- Covers a sprung latch on the outside of a tray magazine, backs its spring and stops its outward swing.
- Datum: the magazine's flat outer wall, at the height of the latch's pivot.
- The latch is 10 mm wide. Fully open, its heel should stop against a face 10.5 mm out from the wall, 10 mm above the pivot. Its upper part then reaches 9.5 mm out and 20.7 mm up.
- The spring is 5 mm across and lies level, 16 mm above the pivot. Its outer end belongs 12 mm out from the wall. It presses with 1 to 3 N.
- The wall has two 2.4 mm holes, 12.5 mm to each side and 15 mm above the pivot. Pivot lugs below reach 4 mm above the pivot.
- A hand may knock it with 50 N.
- The latch must be reachable for a change of spring. 35 a year, seven to a machine.

A small U-shaped box does all three jobs. It is 15 mm wide and 12 mm high and stands 14 mm out from the wall. Inside it is 11 mm wide, which gives the latch 0.5 mm on each side.

The back wall's inner face lies 10.5 mm out and is the stop. A pocket 1.5 mm deep in that wall takes the spring's end to 12 mm and keeps it from slipping. The wall is 3.5 mm thick, so 2 mm remain behind the pocket. A 50 N knock bends it with about 10 MPa.

Two rounded ears, 3.5 mm thick, take tapping screws into the magazine. With these out, guard and spring come away while the latch stays on its pin.

The box is open above and below, so it prints in PETG on its lower edge with the walls upright. The ears start 0.5 mm above the bed and need support under them.

The part in build123d (millimetres):

```python
"""Spring guard. Origin: the latch's pivot, 4.5 mm out from the magazine's wall; x points outward and z up."""

from functools import cache
from build123d import *

UP = (0, 0, 1)
RIGHT = (1, 0, 0)
BACK = (0, 1, 0)
STANDING = (Align.CENTER, Align.CENTER, Align.MIN)
CUT = Mode.SUBTRACT
CLEAR = {3: 3.4, 4: 4.5, 5: 5.5}  # clearance holes, ISO 273 medium
COLLAR_W = 156
PIVOT_R = 82.5
WINDOW_W = 11
GUARD_W, GUARD_DEEP, GUARD_Z, GUARD_BACK = 15, 14, (9, 21), 3.5
EAR_X, EAR_D, EAR_T = 12.5, 11, 3.5
SPRING_D = 5
SPRING_Z = 16
SPRING_SEAT = 1.5
WALL_U = COLLAR_W / 2 - PIVOT_R


def seat(x, y, z, way=UP, along=None):
    """A place whose z axis points that way."""
    return Location(Plane(origin=(x, y, z), z_dir=way, x_dir=along or (BACK if way[0] else RIGHT)))


def block(xs, ys, zs, mode=Mode.ADD):
    with Locations((sum(xs) / 2, sum(ys) / 2, sum(zs) / 2)):
        Box(*(abs(b - a) for a, b in (xs, ys, zs)), mode=mode)


def boss(d, length, way, *starts, mode=Mode.ADD):
    with Locations(*[seat(*start, way) for start in starts]):
        Cylinder(d / 2, length, align=STANDING, mode=mode)


def drill(d, depth, way, *starts):
    boss(d, depth, way, *starts, mode=CUT)


def about(size, middle=0):
    return middle - size / 2, middle + size / 2


@cache
def make_spring_guard():
    middle, inside = sum(GUARD_Z) / 2, WALL_U + GUARD_DEEP - GUARD_BACK
    with BuildPart() as guard:
        with BuildSketch(Plane.YZ.offset(WALL_U)):
            with Locations((0, middle)):
                SlotCenterToCenter(2 * EAR_X, EAR_D)
                with GridLocations(2 * EAR_X, 1, 2, 1):
                    Circle(CLEAR[3] / 2, mode=CUT)
        extrude(amount=EAR_T)
        block((WALL_U, WALL_U + GUARD_DEEP), about(GUARD_W), GUARD_Z)
        block((WALL_U, inside), about(WINDOW_W), GUARD_Z, CUT)
        drill(SPRING_D + 0.6, SPRING_SEAT, RIGHT, (inside, 0, SPRING_Z))
    return guard.part


result = make_spring_guard()
```
